On a site robot, a steering reducer passes through a window in a steel bulkhead and rocks with the front axle. Mud and dust must not enter the hull through that window. Forty seals are needed a year.

- Datum: the reducer's axis at rest.
- The window reaches from 37 mm below to 36 mm above it. It is 86 mm wide at the bottom and 106 mm at the top, with 5 mm corner radii.
- A flat painted face on the moving housing stands 5 mm in front of the bulkhead. It is 144 mm wide and reaches from 45 mm below to 48 mm above the axis.
- That face turns in its own plane, 7 degrees each way, about a point 102 mm below the axis. End float changes the gap by up to 0.4 mm.
- The seal stays on the bulkhead, must leave the window free and may hardly resist the motion.

At the reducer's height the face slides 12 mm sideways over the seal (102 mm x sin 7 degrees), so this has to be a wiper, not a fixed gasket. Oiled felt slides on paint with little drag and holds back dust. An oil-resistant glue fixes it to the bulkhead without holes.

The sheet is 6 mm thick for a 5 mm gap. The 1 mm of squeeze is more than the 0.4 mm of float, so float doesn't open the joint. At full rock an upper corner and the lower edge of the felt run partly off the face, but about half of the band's width still seals there. The inner outline repeats the window, which keeps the reducer's room free. The band is about 6 mm wide all round, and its outer corners have an 11 mm radius, so that it keeps its width there.

CAD program (build123d, mm):

```python
"""Bulkhead felt."""

from functools import cache
from build123d import *

CUT = Mode.SUBTRACT
TYRE_D = 330
AXLE_Z = TYRE_D / 2
ARM_T = 10
BALL_W = 14
BALL_LIFT = 4
BALL_Z = AXLE_Z + ARM_T / 2 + BALL_LIFT + BALL_W / 2
MODULE = 2
TEETH = 20
RACK_PITCH = 7
RACK_FLAT = 7
RACK_Z = BALL_Z + BALL_W / 2 + BALL_LIFT + RACK_FLAT
PINION_Z = RACK_Z + RACK_PITCH + MODULE * TEETH / 2
FELT_T = 6
FELT_W = 6


def end_view(x=0):
    """Sketch plane in y and z; it faces the tail."""
    return Plane.YZ.offset(x)


def mirrored(half):
    """A whole outline from the half with positive u."""
    return half + [(-u, *rest) for u, *rest in reversed(half) if u]


def outline(plane, corners, r=0):
    """A polygon sketch; r rounds every corner, a third number one corner."""
    points = [c[:2] for c in corners]
    area = sum(a[0] * b[1] - a[1] * b[0] for a, b in zip(points, points[1:] + points[:1]))
    with BuildSketch(plane) as sketch:
        Polygon(*(points if area > 0 else points[::-1]), align=None)
        if r:
            fillet(sketch.vertices(), r)
        for u, v, radius in (c for c in corners if len(c) == 3):
            fillet(sketch.vertices().sort_by_distance((u, v, 0))[0], radius)
    return sketch.sketch


def pad(plane, corners, depth, r=0, mode=Mode.ADD):
    extrude(outline(plane, corners, r), depth, dir=plane.z_dir, mode=mode)


def reducer_window(x, grow, depth, mode):
    """The room in which the steering reducer swings."""
    pad(end_view(x), mirrored([(43 + grow, PINION_Z - 37 - grow), (53 + grow, PINION_Z + 36 + grow)]), depth, 5 + grow, mode)


@cache
def make_bulkhead_felt():
    """Wipes on the back of the steering housing.

    z = 0 is the ground, 226 below the reducer's axis at rest; x = 0 is the bulkhead's front face,
    from which the felt stands out toward the robot's nose (-x).
    """
    with BuildPart() as piece:
        reducer_window(0, FELT_W, -FELT_T, Mode.ADD)
        reducer_window(0, 0, -FELT_T, CUT)
    return piece.part


result = make_bulkhead_felt()
```
